The shoulder motor of our robot arm is longer than its housing, so its encoder end sticks out at the back and needs a cover against dust and fingers.

Measure from the motor's axis on the housing's back face, y along the link. The encoder end is round, 54 across, with its rim rounded by 4 mm, and stands 15.5 mm out. It shifts up to 1 mm either way in y when the belt is tensioned. The opening round it is 66 wide and 68 high with 17 mm corners. M3 threads, 7 deep, are at (±36.5, ±14).

The face itself is 80 wide and reaches 37.6 mm up and 38.3 mm down from the axis; its upper corners are rounded to 28 mm. Do not overhang it, since the upper arm swings close by. Keep within 25 mm of the face.

It sees only knocks, in a dry room. Fifty a year.

A light hood for 50 arms a year does not repay a mould, so it is printed in PA12 powder. The walls, roof and flange are all 2 mm.

The dome is 57 mm inside, 1.5 mm clear of the encoder all round, so 0.5 mm remains when the motor is shifted by 1. It is 17.5 mm deep inside, which leaves 2 mm over the end. Outside it stands 19.5 mm proud. Its edge is rounded by 6 mm outside and 4 inside, which keeps the wall even and leaves no corner to catch.

The flange is 79 × 70 mm with 24 mm corners. That covers the opening by at least 0.9 mm and stays within the housing's own rounded corners. Four 3.4 mm holes take M3x8 screws, which reach 6 mm into the housing.

CAD program (FreeCAD, mm):

```python
"""Motor cap 60."""

import FreeCAD as App
import Part
from FreeCAD import Vector

CLEAR = {2: 2.4, 2.5: 2.9, 3: 3.4, 4: 4.5, 5: 5.5, 8: 9, 12: 12.5, 16: 16.5}
FRAME60 = {"tail": (54, 28), "room": 33, "feet": (37, 14), "cap": (79, 70, 24, 19.5)}
SLIDE = 1
CAP_WALL, CAP_ROUND = 2, 6


def corners(x, y):
    return [(i * x, j * y) for i, j in ((-1, -1), (1, -1), (1, 1), (-1, 1))]


def cap_screws(frame):
    return corners(frame["room"] + 3.5, frame["feet"][1])


def round_cylinder(radius, height, rounding):
    """Upright cylinder with its top edge rounded."""
    body = Part.makeCylinder(radius, height)
    top = [e for e in body.Edges if e.CenterOfMass.z > height - 0.01]
    return body.makeFillet(rounding, top)


frame = FRAME60

width, height, r, rise = frame["cap"]
inside = frame["tail"][0] / 2 + SLIDE + 0.5

cap = round_cylinder(inside + CAP_WALL, rise, CAP_ROUND)

# flange
flange = Part.makeBox(width, height, CAP_WALL, Vector(-width / 2, -height / 2, 0))
upright = [e for e in flange.Edges if abs(e.CenterOfMass.z - CAP_WALL / 2) < 0.01]
flange = flange.makeFillet(r, upright)
cap = cap.fuse(flange).removeSplitter()

hollow = round_cylinder(inside, rise - CAP_WALL, CAP_ROUND - CAP_WALL)
cap = cap.cut(hollow)

for x, y in cap_screws(frame):
    cap = cap.cut(Part.makeCylinder(CLEAR[3] / 2, CAP_WALL, Vector(x, y, 0)))

result = cap
Part.show(result)
```
